In the nose of a camera drone, two upright cheeks, each 3 mm thick, stand with their inner faces 52 mm apart and need a tie between them. The tie also stops the camera from tilting below level: measured from the camera's tilt axis, the cheeks have 3.4 mm holes 5.5 mm behind and 12.5 mm above it, and the level camera's flat top is 9.5 mm above it, reaching 6 mm back. M3 x 8 screws come in through the cheeks, the load is a push by hand on a 9 g camera, and 600 a year are needed.

One round bar can be both tie and stop. With its axis 12.5 mm above the tilt axis and the camera's top at 9.5, a radius of 3 mm touches just as the camera comes level. Being round, it needs no particular angle when it is screwed in.

So it is a 6 mm bar, 52 mm long, turned in 6061, which is light and strong enough for a push by hand. Each end has an M3 thread 9.5 mm deep in a 12 mm drilled hole. The screws use 5 mm of it, so they clamp the cheeks before they run out of thread. About 1.5 mm of wall remains around the thread. The middle stays solid, and the ends have a 0.3 mm chamfer.

The model, in OpenSCAD:

```openscad
// Cross spacer. Origin in the middle of one end, z along the bar, which lies level between the cheeks in the drone.

$fn = 96;
eps = 0.01;

SPACER_D = 6;
CHEEK_X = 26;

function drill_point(d) = d / 2 / tan(59);

SPACER_THREAD = 9.5;
SPACER_DRILL = 12;
SPACER_EDGE = 0.3;
length = 2 * CHEEK_X;

module bar() {
    r = SPACER_D / 2;
    rotate_extrude()
        polygon([
            [0, 0],
            [r - SPACER_EDGE, 0],
            [r, SPACER_EDGE],
            [r, length - SPACER_EDGE],
            [r - SPACER_EDGE, length],
            [0, length]
        ]);
}

module socket() {
    rotate_extrude()
        polygon([
            [0, -eps],
            [1.5, -eps],
            [1.5, SPACER_THREAD],
            [1.25, SPACER_THREAD],
            [1.25, SPACER_DRILL],
            [0, SPACER_DRILL + drill_point(2.5)]
        ]);
}

difference() {
    bar();
    socket();
    translate([0, 0, length]) rotate([180, 0, 0]) socket();
}
```
